A mower's front wheel is made of two identical pieces that meet on its middle plane, the datum; this is one of them. The wheel turns on a fixed 10 mm rod whose axis runs 45 mm above the ground. On each side a plain bush carries it, with a 12 mm sleeve 9 mm long under an 18 mm flange, and a 1.5 mm retaining ring sits outside the flange. The rod is straight only to 23 mm from the datum. Its leg passes 30 mm from the datum on one side, and its arm 54 mm above the axis. The wheel carries 23 N standing and takes an 80 N push against a stone. It runs at about 106 rpm through mud and wet grass. With two wheels per mower, 240,000 pieces are needed a year.

Identical halves need only one mould, so each carries two pegs and two holes, a quarter turn apart, that fit its partner. PP resists water, sheds mud and welds well. The halves are welded at the 2.6 mm rim and at the hub.

Each half is 23.5 mm wide, which gives a 47 mm wide wheel that sinks little into soft turf and clears the leg by 6.5 mm. A 9 mm edge radius lets the wheel swivel without cutting in. The skin is 2.6 mm thick, and four ribs tie the rim to the hub.

The hub's face is sunk to 17.5 mm from the middle, so flange and retaining ring both fit on the straight part of the rod. Six crush ribs hold the bush over 6.5 mm; deeper in, the bore opens to clear it. Four small windows open into the hollow, so most of the water that enters leaves as the wheel turns. Their inner edge lies 19 mm from the axis, so about 10 ml can stay round the hub in each quarter of the wheel.

The part in CadQuery (millimetres):

```python
"""Caster half. Two halves are welded face to face; the pegs of each enter the holes of the other."""

import math
import cadquery as cq

CASTER_R, CASTER_W, CASTER_EDGE, CASTER_WALL, CASTER_HUB, CASTER_SEAT = 45, 47, 9, 2.6, 17.5, 11
BUSH_D = 12


def tan(degrees):
    return math.tan(math.radians(degrees))


def polar(r, degrees):
    return r * math.cos(math.radians(degrees)), r * math.sin(math.radians(degrees))


def ring_of(r, count, start=0):
    return [polar(r, start + 360 * k / count) for k in range(count)]


def peg(d, z0, z1, at=(0, 0), draft=0):
    """A round of diameter d at z0 that runs to z1; it narrows by the draft on the way."""
    high = abs(z1 - z0)
    foot, way = cq.Vector(at[0], at[1], z0), cq.Vector(0, 0, z1 - z0)
    return cq.Solid.makeCone(d / 2, d / 2 - high * tan(draft), high, foot, way)


def turned(corners):
    """A section in r and z, revolved about z."""
    return cq.Workplane("XZ").polyline(corners).close().revolve(360, (0, 0), (0, 1))


def crush_bore(z0, z1):
    """A bush's seat: six crush ribs take up the mould's scatter, so that the bush is snug and doesn't close on its rod."""
    seat = cq.Workplane("XY", origin=(0, 0, z0))
    ribs = seat.polarArray(BUSH_D / 2 - 0.05 + 0.7, 15, 360, 6).circle(0.7).extrude(z1 - z0)
    return seat.circle((BUSH_D + 0.2) / 2).extrude(z1 - z0).cut(ribs)


def caster_body(depth=0):
    top = CASTER_W / 2 - depth
    return (
        turned([(0, -depth), (CASTER_R - depth, -depth), (CASTER_R - 0.8 - depth, top), (10.4 + depth, top), (10.1 + depth, CASTER_HUB - depth), (0, CASTER_HUB - depth)])
        .faces(">Z")
        .edges(cq.selectors.RadiusNthSelector(-1))
        .fillet(CASTER_EDGE - depth)
    )


top = CASTER_W / 2
half = caster_body().cut(caster_body(CASTER_WALL))

# drafted ribs, 1.9 thick at their roots
rib_start, rib_end = 7.5, CASTER_R - 1.4
ribs = (
    cq.Workplane(cq.Plane(origin=(0, 0, top - 1), xDir=(1, 0, 0), normal=(0, 0, -1)))
    .polarArray((rib_start + rib_end) / 2, 0, 360, 4)
    .rect(rib_end - rib_start, 1.9)
    .extrude(top - 1, taper=0.6)
    .intersect(caster_body(1))
)
half = half.union(peg(BUSH_D + 5, 0, CASTER_HUB - 1, draft=-0.6)).union(ribs)

for at in ring_of(32, 4):
    half = half.union(peg(6, 0, top - 1, at, -0.6))
for at in ring_of(32, 2):
    half = half.union(peg(2.9, 0, -3, at, 2))
for at in ring_of(32, 2, 90):
    half = half.cut(peg(3, 0, top - 3, at, 0.55))

half = half.cut(crush_bore(CASTER_SEAT, CASTER_HUB)).cut(peg(BUSH_D + 0.9, 0, CASTER_SEAT, draft=1))

windows = cq.Workplane("XY", origin=(0, 0, top - 4)).polarArray(22, 45, 360, 4).rect(6, 6).extrude(5)
groove = turned([(17.6, top - 0.5), (18.4, top - 0.5), (18.6, top + 0.1), (17.4, top + 0.1)])
half = half.cut(windows).cut(groove)

result = half
```
